Three friction hinges in a laboratory arm each need a piece that stops the nut from being dragged round and working loose. That makes 60 a year.

It sits on the hinge's M3 bolt. On one side a lock nut, 5.5 mm across flats, pushes with up to 220 N. On the other side a round plastic leaf, 10 mm across, rubs against it whenever the arm is moved, and the friction there is part of what holds the arm up. From that leaf to the plastic finger that houses the nut there is 1.2 mm.

The piece must turn with the finger's link. The link offers a slot 6 mm wide and 1.6 thick, which runs radially from 6 to 20.4 mm from the bolt's axis. Expect about 0.18 N m of friction on the rubbing face, and splashes of buffer and dilute acid.

A plain washer could turn with the leaf and wrench the nut against its plastic pocket. So I give the washer a tail that lies in the link's slot.

Stainless 304 sheet, 0.8 mm thick, fits the 1.2 mm space with 0.4 to spare, stands the splashes and spreads the nut's push over the leaf. The disc is 9.6 mm across, just inside the leaf's edge, and the bore is 3.2 mm.

The tail is 5.8 mm wide, for 0.1 mm of play each side, and reaches 20 mm from the axis. That length keeps the force on the plastic low: 0.18 N m at 18.5 mm, where the straight edge ends, is 10 N. A short tab that bears at 6 mm would press with 30. Corners of radius 1.5 at its end lead it into the slot.

The outline is flat, so laser cutting makes it whole. Tumbling then takes off the burr, which would scrape the leaf.

The model, in build123d:

```python
"""Brake shoe."""

from build123d import *

SHOE_D, SHOE_T, SHOE_R = 9.6, 0.8, 1.5
TAIL_L, KEYWAY_W, TAIL_PLAY = 20, 6, 0.2  # the tail's length counts from the axis; it has 1 degree of play
HINGE_BORE = 3.2

with BuildPart() as shoe:
    with BuildSketch() as outline:
        Circle(SHOE_D / 2)
        Rectangle(TAIL_L, KEYWAY_W - TAIL_PLAY, align=(Align.MAX, Align.CENTER))
        fillet(outline.vertices().filter_by_position(Axis.X, -TAIL_L - 1, 0), SHOE_R)
        Circle(HINGE_BORE / 2, mode=Mode.SUBTRACT)
    extrude(amount=SHOE_T)

result = shoe.part
```
